A robot's painted sheet shell is lowered over its frame and has to be held down from inside, with no fastener showing. Each shell needs twelve identical holders, which makes 720 a year.

- The shell's wall is 2 mm aluminium 5052, upright and flat at each place.
- The frame offers a level aluminium face with an M5 thread, 18 mm in from the wall's inner face.
- The M5 screw has a cylindrical head of 8.5 mm and is driven from above with a long hex key.
- The holders belong to the shell and come off with it.
- Wall and thread can be up to 0.7 mm out of place to each other.
- Load: a 250 N blow on the shell, shared by at least two holders; 125 N level, at the frame's face.
- Dry, indoors.

Because the holder stays with the shell and nothing may show outside, it is welded to the wall's inside. That calls for the wall's own alloy and thickness: 2 mm 5052-H32, which welds well and is then coated together with the shell.

The shape is a plain angle, 24 mm wide, with one fold. The upright is 30 mm high, which gives long edges to weld. The foot reaches 26 mm in from the wall and leaves 4.7 mm of metal beyond the hole.

The hole is 6.5 mm instead of the usual 5.5 mm. An M5 screw can then sit 0.75 mm off centre in any direction, which takes up the stated error, and the 8.5 mm head still covers the hole. Between the head and the upright 11.7 mm stay free for the key. The 125 N acts level with the foot, so the clamped joint takes it in shear and the fold is hardly bent.

The model, in CadQuery:

```python
"""Shell bracket. Its back lies on the shell's wall at y = 0, its foot on the frame's level face at z = 0."""

import cadquery as cq

SHEET = 2  # the sheet's thickness, and the fold's inside radius
CLEAR = {3: 3.4, 4: 4.5, 5: 5.5, 6: 6.6}  # ISO 273, medium
BRACKET_W = 24
BRACKET_FOOT = 26
BRACKET_H = 30
BRACKET_HOLE = 18

bracket = (
    cq.Workplane("YZ")
    .moveTo(BRACKET_FOOT, 0)
    .lineTo(2 * SHEET, 0)
    .tangentArcPoint((0, 2 * SHEET), relative=False)
    .lineTo(0, BRACKET_H)
    .lineTo(SHEET, BRACKET_H)
    .lineTo(SHEET, 2 * SHEET)
    .tangentArcPoint((2 * SHEET, SHEET), relative=False)
    .lineTo(BRACKET_FOOT, SHEET)
    .close()
    .extrude(BRACKET_W / 2, both=True)
    .faces("<Z")
    .workplane(origin=(0, BRACKET_HOLE, 0))
    .hole(CLEAR[5] + 1)
)

result = bracket
```
